Design the output shaft with gear for a hobby servo: 0.78 N m at stall, ±95° of travel. A horn pulls sideways with up to 78 N. Heights are from the lower bearing's underside.

- Bearings are 6 × 10 × 2.5 mm, at 0 and 8.8 mm. The lower inner ring sits on a fixed spigot. The upper bearing stays in the cover, which must lift off by hand.
- Driving pinion: 12 teeth, module 0.5, 20°, shift +0.4, thinned 0.015 mm, 11 mm away, from 1.6 to 5.9 mm. Total backlash 0.04 mm.
- Above it, on the same axis, turns a wheel of 14.5 mm diameter, up to 8.2 mm.
- The case leaves a radius of 8.59 mm.
- A 2 × 5 mm stop pin stands at 5.7 mm radius, up to 8 mm. At mid travel it points straight away from the driving pinion.
- A sensor key, 5 × 3.4 × 2.2 mm with round ends, starts at 2.7 mm. Its length lies in line with the stop pin.
- The cover's hole, 6.3 mm, ends at 12.4 mm. The shaft ends at 16.3 mm.
- Horn: 25-tooth spline, 5.9 mm; M3 screw.
- No hob below module 0.3.

One piece of brass carries gear, journal and spline. It is turned in two holdings, and the gear is hobbed.

With 11 mm centres and module 0.5 the gear has 32 teeth. Shifted by −0.4 it is 16.6 mm across and clears the case by 0.29 mm. Its face is 3.9 mm.

A 12.4 mm skirt holds the lower bearing's outer ring in a 9.992 mm recess. An 8.6 mm relief behind it keeps the inner ring free. The 7 mm hub passes the neighbouring wheel by 0.26 mm.

The journal is 5.99 mm and the spline 5.9 mm, so the upper bearing slides off over both. The spline's module is about 0.22, too fine to hob, so its 25 grooves are milled and run out into a 5.2 mm neck inside the cover's hole. There, round the thread, stall torque gives about 32 MPa of shear.

The stop pin's hole lies under a tooth and leaves 0.47 mm to the root circle.

The part in CadQuery (millimetres):

```python
"""Output shaft. The part's z = 0 is the lower bearing's underside; FIRST_Z, SECOND_Z, THIRD_Z, OUTPUT_Z, KEY_Z, UPPER_BEARING_Z and SHAFT_TOP count from the servo's underside, 27.5 lower."""

import math
import cadquery as cq

LEAD_IN = 0.3
STAGE_4 = (0.5, 12, 32, 0.04)
PRESSURE_ANGLE, SHIFT, PINION_THINNING = 20, 0.4, 0.015  # the rest of the backlash comes off the wheel's teeth
WHEEL_GAP = 0.4
FIRST_FACE = 1
SECOND_FACE = 1.2
OUTPUT_FACE = 3.9
FIRST_Z = 26.1
SECOND_Z = FIRST_Z + FIRST_FACE + WHEEL_GAP
THIRD_Z = SECOND_Z + SECOND_FACE + WHEEL_GAP
SPLINE_D, SPLINE_TEETH, SPLINE_DEPTH, SPLINE_ANGLE = 5.9, 25, 0.3, 90
SHAFT_TOP, SPLINE_CHAMFER = 43.8, 0.2
NECK_D, NECK_W = 5.2, 0.8  # the spline runs out into a neck, inside the cover's hole
HORN_SCREW, HORN_SINK = 3, 3.5
HORN_TAP_DRILL, HORN_THREAD_L, HORN_DRILL_L = 2.5, 5, 6.5
OUTPUT_Z, SKIRT_D, HUB_D = SECOND_Z, 12.4, 7  # a skirt under the gear holds the lower bearing
BEARING_D = 10
BEARING_W = 2.5
UPPER_BEARING_Z, OUTPUT_PLAY = 36.3, 0.15  # the end play keeps the case screws' force off the balls
BEARING_PRESS = 0.008
JOURNAL_D = 5.99
RELIEF_D, RELIEF_DEPTH = 8.6, 0.2
KEY_L, KEY_W, KEY_H = 5, 3.4, 2.2
STOP_PIN_D = 2
STOP_HOLE_L = 2.5
STOP_R = 5.7


def tan(degrees):
    return math.tan(math.radians(degrees))


def sin(degrees):
    return math.sin(math.radians(degrees))


def cos(degrees):
    return math.cos(math.radians(degrees))


def level(z):
    return cq.Workplane("XY", origin=(0, 0, z))


KEY_Z = OUTPUT_Z + BEARING_W + RELIEF_DEPTH
NECK_Z = UPPER_BEARING_Z + BEARING_W + RELIEF_DEPTH - OUTPUT_Z
GEAR_FOOT, GEAR_TOP = THIRD_Z - OUTPUT_Z, THIRD_Z + OUTPUT_FACE - OUTPUT_Z


def turned(profile):
    """A solid of revolution about z from (radius, z) corners."""
    return cq.Workplane("XZ").polyline(profile).close().revolve(360, (0, 0), (0, 1))


def seat(d, depth, lead_in=LEAD_IN):
    """A blind seat from z = 0 upward, with a lead-in at its mouth."""
    return turned([(0, 0), (d / 2 + lead_in, 0), (d / 2, lead_in), (d / 2, depth), (0, depth)])


def tip_radius(module, teeth, shift, *_):
    return module * (teeth / 2 + 1 + shift)


def tooth_gap(z0, z1, module, teeth, shift, backlash, angle=PRESSURE_ANGLE):
    """The room between two involute teeth, centred on x and open past the tips."""
    pitch = module * teeth / 2
    base, root, tip = pitch * cos(angle), pitch + module * (shift - 1.25), tip_radius(module, teeth, shift) + 0.02

    def flank(r, side):
        lean = math.acos(min(base / r, 1))
        tooth = (module * (math.pi / 2 + 2 * shift * tan(angle)) - backlash) / (2 * pitch) + tan(angle) - math.radians(angle) - math.tan(lean) + lean
        return r * math.cos(math.pi / teeth - tooth), side * r * math.sin(math.pi / teeth - tooth)

    radii = [base + (tip - base) * (k / 4) ** 1.5 for k in range(5)]
    return (
        level(z0)
        .moveTo(*flank(root, -1))
        .lineTo(*flank(base, -1))
        .spline([flank(r, -1) for r in radii[1:]], includeCurrent=True)
        .threePointArc((tip, 0), flank(tip, 1))
        .spline([flank(r, 1) for r in radii[-2::-1]], includeCurrent=True)
        .lineTo(*flank(root, 1))
        .threePointArc((root, 0), flank(root, -1))
        .close()
        .extrude(z1 - z0)
    )


def tooth_gaps(z0, z1, module, teeth, shift, backlash):
    """What the hob takes out between two heights; a tooth stands on x."""
    gap = tooth_gap(z0, z1, module, teeth, shift, backlash).val()
    return cq.Workplane("XY").polarArray(0, half_tooth(teeth), 360, teeth).eachpoint(lambda place: gap.moved(place))


def half_tooth(teeth):
    return 180 / teeth


def wheel_of(stage):
    return stage[0], stage[2], -SHIFT, round(stage[3] - PINION_THINNING, 3)


def output_profile():
    """The output shaft's outside, from its skirt to the end of the spline."""
    r, journal, spline = tip_radius(*wheel_of(STAGE_4)), JOURNAL_D / 2, SPLINE_D / 2
    shoulder, end, top = (z - OUTPUT_Z for z in (UPPER_BEARING_Z - OUTPUT_PLAY, UPPER_BEARING_Z + BEARING_W, SHAFT_TOP))
    wheel = [(SKIRT_D / 2, 0), (SKIRT_D / 2, GEAR_FOOT), (r, GEAR_FOOT), (r, GEAR_TOP)]
    return wheel + [(HUB_D / 2, GEAR_TOP), (HUB_D / 2, shoulder), (journal, shoulder), (journal, end), (spline, NECK_Z), (spline, top - SPLINE_CHAMFER), (spline - SPLINE_CHAMFER, top)]


def spline_corners():
    """The V grooves of the spline, open past its tips, as the corners of one star."""
    root, pitch = SPLINE_D / 2 - SPLINE_DEPTH, 360 / SPLINE_TEETH
    point = root * sin(SPLINE_ANGLE / 2) / sin(SPLINE_ANGLE / 2 - pitch / 2)
    return [(r * cos(k * pitch + turn), r * sin(k * pitch + turn)) for k in range(SPLINE_TEETH) for r, turn in ((root, 0), (point, pitch / 2))]


top = SHAFT_TOP - OUTPUT_Z
shaft = (
    turned([(0, 0), *output_profile(), (0, top)])
    .cut(tooth_gaps(GEAR_FOOT, GEAR_TOP, *wheel_of(STAGE_4)))
    .cut(level(NECK_Z).circle(HUB_D / 2).polyline(spline_corners()).close().extrude(top - NECK_Z))
    .cut(level(NECK_Z).circle(HUB_D / 2).circle(NECK_D / 2).extrude(NECK_W))
)

# Recess for the lower bearing, pocket for the key and hole for the stop pin
shaft = (
    shaft.cut(seat(BEARING_D - BEARING_PRESS, BEARING_W))
    .cut(level(0).circle(RELIEF_D / 2).extrude(BEARING_W + RELIEF_DEPTH))
    .cut(level(KEY_Z - OUTPUT_Z).slot2D(KEY_L, KEY_W).extrude(KEY_H))
    .cut(level(GEAR_TOP).center(-STOP_R, 0).circle(STOP_PIN_D / 2).extrude(-STOP_HOLE_L))
)

# M3 for the horn screw
thread, drill, sink = HORN_SCREW / 2, HORN_TAP_DRILL / 2, HORN_SINK / 2
shaft = shaft.cut(turned([(0, top), (sink, top), (thread, top - sink + thread), (thread, top - HORN_THREAD_L), (drill, top - HORN_THREAD_L), (drill, top - HORN_DRILL_L), (0, top - HORN_DRILL_L - drill / tan(59))]))

result = shaft
```
